- One of two fingers with which a robot's gripper lifts cans out of a tray and lets them go.
- Datum: the gripper's face and the hand's axis.
- The jaw has a slot 14.04 wide and 26 long. Its floor is 11 mm from the axis when a can is held. M4 threads lie 7 and 21 mm from the face.
- The can is 50 mm across and lies crosswise, its middle 142 mm from the face.
- Neighbouring cans lie 56 mm from middle to middle. The tray's surface is 12 mm beyond the cans' middle.
- Each jaw opens 2.5 mm from the can.
- Grip: up to 140 N on each finger.
- Indoors, thousands of picks a day, some collisions. 200 a year.

Only 6 mm lies between two cans. The jaw uses 2.5 mm to open, so the claw is 1.5 mm thick beside the can's middle, and 2 mm remains to the next can. It follows the can's 25 mm radius and reaches 5 mm past the middle. That puts a small ledge under the can, and leaves 7 mm to the tray.

The shank is 14 mm wide to fit the jaw's slot, and 8 mm thick. It is weakest at the screw hole farther from the gripper, where 9.5 mm of width remains: 140 x 121 / (9.5 x 8² / 6) = 167 MPa. C45 bears that, and the finger bends about 0.6 mm beyond the jaw. Aluminium would bend three times as far.

The whole outline lies in one plane, so it is milled from square bar and turned over once to be faced, then drilled from the side for its screws. A 12 mm radius eases the bend from shank to claw.

The model, in CadQuery:

```python
"""Finger. z runs along the hand's axis from the face of the robot's flange toward the can; the gripper's face is at z = 96."""

from math import cos, radians, sin, sqrt
import cadquery as cq

CLEARANCE = {2: 2.4, 2.5: 2.9, 3: 3.4, 4: 4.5, 5: 5.5, 6: 6.6, 8: 9, 10: 11}

ADAPTER = (58, 14)
GRIPPER = (54, 42, 82)
FINGER, FINGER_GAP, FINGER_TIP, CLAW_REACH = (8, 14, 147), 22, 1.5, 5  # the open claw has 2 to spare on each side between two cans
CAN = (50, 110)

JAW_LEVEL = ADAPTER[1] + GRIPPER[2]
FINGER_SCREWS = ((0, JAW_LEVEL + 7), (0, JAW_LEVEL + 21))
GRIP_LEVEL = JAW_LEVEL + FINGER[2] - CLAW_REACH

inside, outside, back, root, tip = FINGER_GAP / 2, FINGER_GAP / 2 + FINGER[0], CAN[0] / 2 + FINGER_TIP, JAW_LEVEL + 0.5, JAW_LEVEL + FINGER[2]
r = CAN[0] / 2


def finger_outline():
    """A straight shank, and a claw with a flat back that goes down between two cans and reaches past the can's middle"""
    return (
        cq.Workplane("XZ")
        .moveTo(inside, root)
        .lineTo(outside, root)
        .lineTo(outside, GRIP_LEVEL - 32)
        .lineTo(back, GRIP_LEVEL - 18)
        .lineTo(back, tip)
        .lineTo(sqrt(r**2 - CLAW_REACH**2), tip)
        .threePointArc(
            (r * cos(radians(-30)), GRIP_LEVEL + r * sin(radians(-30))),
            (inside, GRIP_LEVEL - sqrt(r**2 - inside**2)),
        )
        .close()
    )


finger = (
    finger_outline()
    .extrude(FINGER[1] / 2, both=True)
    .edges("|Y")
    .edges(cq.selectors.BoxSelector((outside - 1, -FINGER[1], GRIP_LEVEL - 33), (back + 1, FINGER[1], GRIP_LEVEL - 17)))
    .fillet(12)
    .edges("|Y and >Z")
    .fillet(0.7)
)
screw_holes = (
    cq.Workplane("YZ", origin=(inside - 0.5, 0, 0))
    .pushPoints(FINGER_SCREWS)
    .circle(CLEARANCE[4] / 2)
    .extrude(FINGER[0] + 1)
)

result = finger.cut(screw_holes)
```
